A vertical quartz tube ends in a ball joint, held to a glass leg by a fork clamp. Gas pressure and the tube's weight push down with 12 N in all. Design the support that carries this, so that the glass leg doesn't.

Datum: the tube's axis, at the clamp's underside. The clamp's lower jaw is 18 mm wide in y and reaches from x = -36 to 9. The leg, 7 mm across, comes down through it and at once bends away towards +x; it must stay free and be able to leave that way.

Two sheet-metal furnace legs stand either side, inner faces at y = ±62.5. Each has two upright slots, 8 mm long and 3.4 mm wide, centred at x = ±6, 15 mm below the datum. Glass lengths vary, so the height must be adjustable by 2 mm each way. Warm, dry air. 400 a year.

The load is small, but it must go round the glass and into both legs. I fold one bridge from 1.52 mm galvanised steel, laser-cut, which needs no further coating in dry air.

An upright web runs across at x = -15, behind the glass. Its ends fold forward to lie on the legs' inner faces, and a 30 mm wide tab folds forward at the top to meet the clamp. A 9 mm slot in the tab clears the 7 mm glass by 1 mm a side and is open towards +x, where the leg bends away.

With all 12 N at the jaw's tip, the lever to the web's middle is 23.2 mm: 279 N mm over a section modulus of 11.6 mm³ gives 24 N/mm², far below yield.

Each end has two 4.2 mm holes for pressed-in M3 nuts. Screws through the legs' slots let the rest rise or drop 2.5 mm until it touches the clamp.

CAD program (FreeCAD, mm):

```python
"""Tube rest. Bridges the legs and is set up against the fork clamp, so that the tube's weight and thrust never reach the glass leg.
The origin is on the tube's axis, 127 below the clamp's underside."""

import math

import FreeCAD as App
import Part
from FreeCAD import Vector

DECK = 1.52
CLINCH_HOLE = {3: 4.2, 4: 5.4}
STAND_Y = 64
BALL_Z = 138
BALL_R = 6.5
STEM_D = 7
FORK_JAW, SOCKET_FOOT = 1.5, BALL_Z - BALL_R - 3
REST_X, REST_Z, REST_HALF, REST_FORK, REST_SCREWS = (-15, 12), (102, SOCKET_FOOT - FORK_JAW), 15, STEM_D + 2, [(-6, 112), (6, 112)]


def flange(start, end, outward, toward, t, height):
    """Bends the plate's edge from start to end, given on its outer face, through 90 degrees."""
    start, end, outward, toward = Vector(*start), Vector(*end), Vector(*outward), Vector(*toward)
    reach, s = 2 * t, math.sqrt(0.5)

    def at(u, v):
        return start + outward * u + toward * v

    profile = Part.Wire([
        Part.Arc(at(0, 0), at(reach * s, reach - reach * s), at(reach, reach)).toShape(),
        Part.LineSegment(at(reach, reach), at(reach, height)).toShape(),
        Part.LineSegment(at(reach, height), at(t, height)).toShape(),
        Part.LineSegment(at(t, height), at(t, reach)).toShape(),
        Part.Arc(at(t, reach), at(t * s, reach - t * s), at(0, t)).toShape(),
        Part.LineSegment(at(0, t), at(0, 0)).toShape(),
    ])
    return Part.Face(profile).extrude(end - start)


def open_slot(x, width, z, height):
    """A slot along x with its round end centred on the origin's axis."""
    r = width / 2
    a, b, c, d = Vector(x, -r, z), Vector(0, -r, z), Vector(0, r, z), Vector(x, r, z)
    profile = Part.Wire([
        Part.LineSegment(a, b).toShape(),
        Part.Arc(b, Vector(-r, 0, z), c).toShape(),
        Part.LineSegment(c, d).toShape(),
        Part.LineSegment(d, a).toShape(),
    ])
    return Part.Face(profile).extrude(Vector(0, 0, height))


(back, tip), (low, top), bend = REST_X, REST_Z, 2 * DECK
end = STAND_Y - DECK - bend
plate = Part.makeBox(DECK, 2 * end, top - bend - low, Vector(back, -end, low))
flanges = [flange((back, -REST_HALF, top - bend), (back, REST_HALF, top - bend), (0, 0, 1), (1, 0, 0), DECK, tip - back)]
for side in (-1, 1):
    flanges.append(flange((back, side * end, low), (back, side * end, top - bend), (0, side, 0), (1, 0, 0), DECK, tip - back))
rest = plate.multiFuse(flanges).removeSplitter()

rest = rest.cut(open_slot(2 * tip, REST_FORK, top - DECK - 1, DECK + 2))
for x, z in REST_SCREWS:
    rest = rest.cut(Part.makeCylinder(CLINCH_HOLE[3] / 2, 2 * STAND_Y, Vector(x, -STAND_Y, z), Vector(0, 1, 0)))

result = rest.removeSplitter()
Part.show(result)
```
